Four wires, a bundle of about Ø5.6, run through the middle of a robot's wrist joint and must be kept off its hollow motor shaft, which spins round them at up to 3030 rpm. Heights count from the joint's output face. The shield turns with the output flange, whose Ø10 bore holds it from −2 to 5.5 mm and has a ledge at −2 mm on which its foot stands; the motor shaft, bored Ø12, surrounds it from 6 to 104 mm. It also carries an encoder's magnet ring, of Ø10 bore, which must stand at 110 mm, has a Ø11.1 skirt below that and is held by a set screw at 107.75 mm. A ball bearing of Ø10 bore steadies the end from 113.3 to 117.3 mm. Two bushes made for a Ø8 hole sit in the shield's ends: a rubber one that grips the wires, up to 5 mm, and a nylon one that guards them at the tip. 6,000 pieces a year.

The shield is a plain tube with a seat at each end, so it is sawn from drawn 6063-T6 tube, Ø11 with a 1.5 mm wall, and only the ends are turned. It is 119.3 mm long.

Ø11 leaves 0.5 mm all round inside the spinning shaft. The Ø8 bore fits the two bushes and leaves the wires room to twist as the joint turns.

The foot is turned to Ø10.03, a light press in the Ø10 bore, so the tube turns with the flange without a key. The tip is Ø9.99, which slides into the bearing and the magnet ring and keeps the ring centred.

The step between body and tip, at 110 mm, is the shoulder on which the ring stands, so its height needs no setting. The set screw bears below that step, on the full 1.5 mm wall and not on the 1 mm tip. The edges at both ends are broken, to spare the wires and help the tube into its seats.

The model, in CadQuery:

```python
"""Small cable tube."""

import cadquery as cq

TUBE_PRESS, CLOSE = 0.03, 0.01  # the cable tube in its flange; what centres an encoder
LEAD_IN, BREAK = 0.5, 0.3
PILOT_DEPTH = 3
SPLINE_PILOT = 1.5
SEAL_POCKET = 4.5
PLATE_EAR = 4
STANDOFFS = (20, 14, 6)
BOARD = 2
COVER = 2.5
BOARD_BOTTOM = PLATE_EAR + STANDOFFS[0]
BOARD_TOP = BOARD_BOTTOM + BOARD
COVER_BOTTOM = BOARD_TOP + STANDOFFS[1]
COVER_TOP = COVER_BOTTOM + COVER
TRACK_AT = 36
TIP_FLANGE = 0.8

sleeve_top = 74
boss = 8.5
flange_top = boss + SPLINE_PILOT
tube_d = 10

CABLE_TUBE_WALL = 1
CABLE_TUBE_STEP = 0.5
CABLE_TUBE_STOP = 1


def cable_tube():
    """Pressed into the output flange, its tip in a ball bearing; it shields the wires from the motor shaft and carries the absolute encoder's ring on a shoulder"""
    bottom, top = CABLE_TUBE_STOP - PILOT_DEPTH, sleeve_top + COVER_TOP + TIP_FLANGE
    bore_r, body_r = tube_d / 2 - CABLE_TUBE_WALL, tube_d / 2 + CABLE_TUBE_STEP
    foot_r, tip_r = (tube_d + TUBE_PRESS) / 2, (tube_d - CLOSE) / 2
    step, shoulder = flange_top - SEAL_POCKET + LEAD_IN, sleeve_top + TRACK_AT
    return (
        cq.Workplane("XZ")
        .polyline([
            (bore_r, bottom), (foot_r, bottom), (foot_r, step), (body_r, step),
            (body_r, shoulder), (tip_r, shoulder), (tip_r, top), (bore_r, top),
        ])
        .close()
        .revolve(360, (0, 0), (0, 1))
        .faces("<Z or >Z")
        .edges()
        .chamfer(BREAK)
    )


result = cable_tube()
```
